A pool cleaner's only button is a silicone cap on top of its sealed unit. Your part holds that cap down so that its flange keeps water out at 3 m depth, for the product's life.

Take the button's axis and the top face of the unit's polycarbonate tower as datum, z 0. The tower's top is 22.6 mm wide. A round land on it, 20 mm across and 0.8 mm high, carries the button's flange: 19.4 mm across, 1.6 mm thick when free, to be kept squeezed by 20 to 30%. That takes about 45 N. The button's body is 16.5 mm across and must slide freely. An outer cover lies 5 mm above the tower. The unit is leak-tested before that cover is fitted, so the cover can't help. One per cleaner, 200,000 a year.

The seal has to be complete before the cover is on, so the ring must be fixed to the tower itself. There is no width for screws: the tower is 22.6 mm wide and the land already takes 20 mm. I mould the ring in PC, like the tower, and weld it on ultrasonically.

The outside is 22.4 mm. A recess of 20.2 mm fits over the land with 0.1 mm all round and centres the ring. That leaves a foot 1.1 mm wide, about 74 mm², so the 45 N put 0.6 MPa on the weld on average. But the flange pushes up 1.55 mm inside the middle of the foot. That lever bends the foot by about 1.0 N mm on each millimetre of its length, which adds 5 MPa, so the weld's inner edge bears up to about 6 MPa. PC stands some 14 MPa for years, and a weld perhaps half of that: it holds, but with little to spare.

The recess is 2.0 mm deep. Less the land's 0.8 mm, the flange has 1.2 mm of its 1.6 mm left, a squeeze of 25%. The roof is 1.6 mm thick and laps the flange by 1.2 mm. Its 17 mm bore leaves the button 0.25 mm on each side. At 3.6 mm the ring stays under the cover.

The model, in FreeCAD:

```python
"""Button ring. As welded, with its foot on z = 0; the ridge under the foot has melted away."""

import math
import FreeCAD as App
import Part
from FreeCAD import Vector

DRAFT, RIB_DRAFT = 1.0, 0.6
BUTTON_FLANGE_T = 1.6
BUTTON_SQUEEZE = 0.4
LAND_D = 20
LAND_H = 0.8
RING_D, RING_BORE, RING_T = 22.4, 17, 1.6  # welded to the tower round that land, it squeezes the button's flange by a quarter


def post(x, y, d, z0, z1, draft=DRAFT):
    """A round boss or core pin of diameter d at z0, narrowing toward z1."""
    base, axis, high = Vector(x, y, z0), Vector(0, 0, z1 - z0), abs(z1 - z0)
    if draft:
        return Part.makeCone(d / 2, d / 2 - high * math.tan(math.radians(draft)), high, base, axis)
    return Part.makeCylinder(d / 2, high, base, axis)


roof = LAND_H + BUTTON_FLANGE_T - BUTTON_SQUEEZE
clamp = post(0, 0, RING_D, 0, roof + RING_T, RIB_DRAFT)
clamp = clamp.makeChamfer(0.5, [e for e in clamp.Edges if e.BoundBox.ZMin > roof])
clamp = clamp.cut(post(0, 0, LAND_D + 0.2, 0, roof, RIB_DRAFT))
clamp = clamp.cut(post(0, 0, RING_BORE, 0, roof + RING_T, 0))

result = clamp
Part.show(result)
```
